A roller chain along a manipulator's arm runs inside a shallow steel guard. This part closes the guard's open side and comes off whenever the chain is tightened or oiled.

- The guard's rim is 2 mm sheet. Its outside follows two arcs, 48 and 88 mm in radius, on centres 642.8 mm apart, joined by straight tangents.
- Seven bosses with M4 threads end level with the rim. From the small arc's centre, towards the large one, they are at (32.4, ±43.1), (331.8, ±61.8), (591.3, ±77.9) and (723.8, 0) mm.
- The highest screw head inside ends 3.3 mm below the rim's edge.
- People push the arm about by hand, so there must be no gaps for fingers and no edge to catch clothes.

Everything inside ends below the rim, so the cover can be a flat sheet with no pressing or folded edge. That suits laser cutting, which gives outline and holes in one pass.

The outline is the rim's own: arcs of 48 and 88 mm and their tangents, about 779 mm long and 176 mm wide. Flush with the rim, it leaves no ledge to catch a sleeve and no slot for a finger.

I use 2 mm DC01, the same thickness as the rim. The screws are up to 300 mm apart along the sides, and the sheet has to lie flat between them when someone leans on it.

Seven 4.5 mm holes match the bosses, with 0.5 mm of play for a welded rim that is never quite true. Two 3 mm holes mark the sprocket centres.

CAD program (build123d, mm):

```python
"""Guard cover."""

from functools import cache
from math import asin, cos, degrees, hypot, radians, sin
from build123d import *

TILT_X = 868  # large sprocket's axis, along the arm; the small one's is at OUTPUT_X, OUTPUT_Z
OUTPUT_X = 235
OUTPUT_Z = -112
CENTRES = hypot(TILT_X - OUTPUT_X, OUTPUT_Z)
GUARD_R = (48, 88)
GUARD_T = 2
GUARD_TAPER = degrees(asin((GUARD_R[1] - GUARD_R[0]) / CENTRES))
GUARD_STATIONS = (35, 335, 595)
GUARD_BOSS = (10, 12)
CLEAR = {3: 3.4, 4: 4.5, 5: 5.5, 6: 6.6, 8: 9, 10: 11, 12: 13.5}
CUT = Mode.SUBTRACT
BOTH = (-1, 1)


def polar(r, angle):
    return Vector(r * cos(radians(angle)), r * sin(radians(angle)))


def holes(d, points):
    with Locations(*points):
        Circle(d / 2, mode=CUT)


def tapered(small, large):
    """Two circles, the chain's centres apart, and the tangents between them."""
    turn = 90 + degrees(asin((large - small) / CENTRES))
    with BuildSketch() as shape:
        with BuildLine():
            tail = CenterArc((0, 0), small, turn, 360 - 2 * turn)
            nose = CenterArc((CENTRES, 0), large, -turn, 2 * turn)
            Line(tail @ 1, nose @ 0)
            Line(nose @ 1, tail @ 0)
        make_face()
    return shape.sketch


def guard_bosses():
    inset = GUARD_T + GUARD_BOSS[0] / 2
    side = [polar(s, GUARD_TAPER) + polar(GUARD_R[0] - inset, 90 + GUARD_TAPER) for s in GUARD_STATIONS]
    return [(p.X, s * p.Y) for p in side for s in BOTH] + [(CENTRES + GUARD_R[1] - inset, 0)]


@cache
def make_guard_cover():
    with BuildPart() as cover:
        with BuildSketch():
            add(tapered(*GUARD_R))
            holes(CLEAR[4], guard_bosses())
            holes(3, [(0, 0), (CENTRES, 0)])
        extrude(amount=GUARD_T)
    return cover.part


result = make_guard_cover()
```
